The dust nozzle of a cleaning robot is an open steel box above the floor. Air must enter mainly along its front, so each short end needs closing down to the floor.

- The box's end is 26 mm wide over its front and rear walls. The end wall between them is about 16 mm wide, with an open slit at each corner. It is flat from 26 to 40 mm above the floor, and above that it bends away.
- Strips 2 mm thick cover the front and rear walls; their edges at the corners should be covered too.
- It must pass over thresholds and grit at 0.6 m/s without damage, and mustn't drag on a level floor.
- Oil, detergent and water are to be expected.
- Two per robot, 800 a year.

The closure must give way and spring back, so it is a plain piece of rubber sheet, bonded to the outside of the wall. NBR stands oil and detergent. A steel-rule die cuts the whole outline in one stroke and costs little.

The width is 30 mm: the 26 mm end plus 2 mm at each side to cover the edges of the neighbouring strips. This closes the slits at the corners too, up to 40 mm above the floor. Above that the steel bends away, and a hole about 5 mm square, some 24 mm², stays open at the top of each corner. Fill it with sealant when the flap is bonded on.

The height is 39 mm. The top 14 mm lie on the flat of the steel and take the adhesive. The other 25 mm hang free and can fold over a threshold. The lower edge stays 1 mm above a level floor, so it doesn't wear in normal running, and only a thin gap leaks air under it. At 2 mm the sheet bends easily. The corners are rounded by 2 mm.

CAD program (OpenSCAD, mm):

```openscad
// Nozzle flap, drawn lying flat: y runs up from its lower edge, which hangs 1 mm above the floor, and the face at z = 0 is bonded to the steel.

$fn = 96;

NOZZLE_Z = 44;
NOZZLE_Y = [-200, -174];
NOZZLE_T = 2;
LIP_T = 2;
LIP_GAP = 1;
LIP_H = NOZZLE_Z - 2 * NOZZLE_T - LIP_GAP;
LIP_R = 2;
longer = 2 * LIP_T;

length = NOZZLE_Y[1] - NOZZLE_Y[0] + longer;

linear_extrude(LIP_T)
    offset(r = LIP_R)
        translate([-length / 2 + LIP_R, LIP_R])
            square([length - 2 * LIP_R, LIP_H - 2 * LIP_R]);
```
